- Ceiling and floor of a −80 °C freezer's chamber; the same part has to serve as both.
- Datum: the chamber's back plane. The chamber is 1,019 mm wide and 720 mm deep.
- The liner's walls are one folded 0.8 mm stainless sheet, with 20 mm radii in the rear corners. Its sides run 15 mm past ceiling and floor; its back ends flush with them.
- A plastic door frame is bedded in sealant on the front edge, in the plane 720 mm from the back. Steel may lie behind its inner 15 mm only.
- Evaporator tube, 9.5 mm thick, is taped to the outer face. On the ceiling it comes round the rear edge 455 mm to either side of the middle.
- Foam supports the outer face.
- As a floor it carries seven sliding racks, 129 kg in all.
- It meets frost, melt water, 70% ethanol and ice scrapers. No water may reach the foam.
- 6,000 a year, two in each freezer.

Water in the foam would ruin the insulation, so this part is designed round its weld.

- **Material and process:** 0.8 mm stainless 304, laser cut and folded. It stands water and ethanol, and matches the walls it is welded to. The foam carries the load: 1,265 N on 1.019 × 0.72 m is only 1.7 kPa.
- **Side flanges:** 15 mm, turned away from the chamber. They lie against the liner's sides, which run on just as far, and the chamber side stays smooth for racks and cloth.
- **Front flange:** also 15 mm, flat in the frame's plane. It gives the sealant a seat and goes no further toward the warm outer steel. It is 1,018 mm long, 0.5 mm less than the chamber at each end, so that it goes in between the liner's sides; its ends are welded to them with filler. If it stopped 8 mm short at each end, as the side flanges do at the front, it would leave an 8 × 14 mm hole to the foam behind each front corner, where the sealant would have only the sheet's 0.8 mm edge to sit on and melt water could get past.
- **Rear edge:** left flat, because a flange would stand in the way of the evaporator tube. It is welded edge to edge.
- **Corners:** the rear ones have the liner's 20 mm radius. The reliefs at the flange ends are welded shut with the rest.
- **Symmetry:** left and right are alike, so one part fits above and below.

CAD program (OpenSCAD, mm):

```openscad
// Liner end. Welded in all round, reliefs too, so that no melt water reaches the foam.

$fn = 96;

ROOM_W = 1019;
ROOM_D = 720;
LINER_T = 0.8;
LINER_R = 20;
LINER_LAP = 15;
eps = 0.01;

// Sheet bent up along y; its outer faces lie on x = 0 and z = 0, and the inside radius is one thickness.
module folded(t, long, high) {
    foot = -3 * t - eps;
    rotate([90, 0, 0])
        linear_extrude(long, center = true)
            polygon(concat(
                [[foot, 0]],
                [for (a = [-90 : 3.75 : 0]) 2 * t * [cos(a) - 1, sin(a) + 1]],
                [[0, high], [-t, high]],
                [for (a = [0 : -3.75 : -90]) t * [cos(a) - 2, sin(a) + 2]],
                [[foot, t]]
            ));
}

// Bends up a flange on the child; its outer face passes through (x, y), with a relief at each end.
module flange(x, y, facing, long, high, t) {
    difference() {
        children();
        translate([x, y, 0])
            rotate([0, 0, facing])
                cube([6 * t, long + 2 * t, 4 * t], center = true);
    }
    translate([x, y, 0])
        rotate([0, 0, facing])
            folded(t, long, high);
}

// The chamber from above; its back lies on y = 0.
module room_plan() {
    hull() {
        for (s = [1, -1])
            translate([s * (ROOM_W / 2 - LINER_R), LINER_R])
                circle(LINER_R);
        translate([-ROOM_W / 2, LINER_R])
            square([ROOM_W, ROOM_D - LINER_R]);
    }
}

side_y = (ROOM_D + LINER_R) / 2;
side_long = ROOM_D - LINER_R - 16;

flange(-ROOM_W / 2, side_y, 180, side_long, LINER_LAP, LINER_T)
    flange(ROOM_W / 2, side_y, 0, side_long, LINER_LAP, LINER_T)
        flange(0, ROOM_D, 90, ROOM_W - 1, LINER_LAP, LINER_T)  // its ends are welded to the liner's sides
            linear_extrude(LINER_T)
                room_plan();
```
